Each eye of a robot's pull link turns on two tapered roller bearings 32008 (40 x 68 x 19 mm). Their cups sit against both sides of an 18 mm rib, which has a 57 mm bore. The cones are pressed onto a 40 mm pin with their small ends facing each other, each about flush with the rib, since a cone is as wide as the whole bearing. An M12 screw in the pin's end draws the cones together with up to 50 kN.

We need something between the cones that ends this travel where the bearings have the right preload. Castings and bearings vary, so the fitter must be able to adjust it. Bearing tables allow a shoulder of at most 46 mm across at a cone's small end, because a larger one can touch the cage. The space is greased and sealed. There are two eyes on a robot, so 800 a year.

The screw needs a hard stop, so the part is a plain ring between the two cones. It is turned from C45 tube, which leaves little to cut away.

Nominal length follows from the eye: with both cones flush, it is the rib's 18 mm. The ring is drawn 20 mm long, which leaves 2 mm to face off; unfaced, it would leave the bearings loose. Each ring is faced to the length that its own eye needs, which sets the preload without shims or a torque-sensitive nut.

The bore is 40.13 mm, so the ring slides over the pin. The outside is 46 mm, the most that the cages allow: a thicker ring of 52 mm would reach 3 mm past that limit all round and rub on them. It clears the rib's bore by 5.5 mm all round.

That leaves 397 mm² of steel. At 50 kN the pressure is 126 MPa, well below the yield point of C45, so the length holds when the screw is tightened again. No hardening is needed, since nothing slides on it.

The model, in FreeCAD:

```python
"""Cone spacer, before it is faced to the length that preloads an eye's two bearings. It takes the M12 screw's force"""

import FreeCAD as App
import Part
from FreeCAD import Vector

PRESS = 0.03  # interference of the bearings' cones on the pin
B32008 = (40, 68, 19)

EYE_RIB = 18
PIN_R = (B32008[0] + PRESS) / 2
SHOULDER_R = 23  # the most that the cages allow at a cone's small end

length = EYE_RIB + 2
base = Vector(0, 0, -length / 2)
bore = Part.makeCylinder(PIN_R + 0.05, length, base)

result = Part.makeCylinder(SHOULDER_R, length, base).cut(bore)
Part.show(result)
```
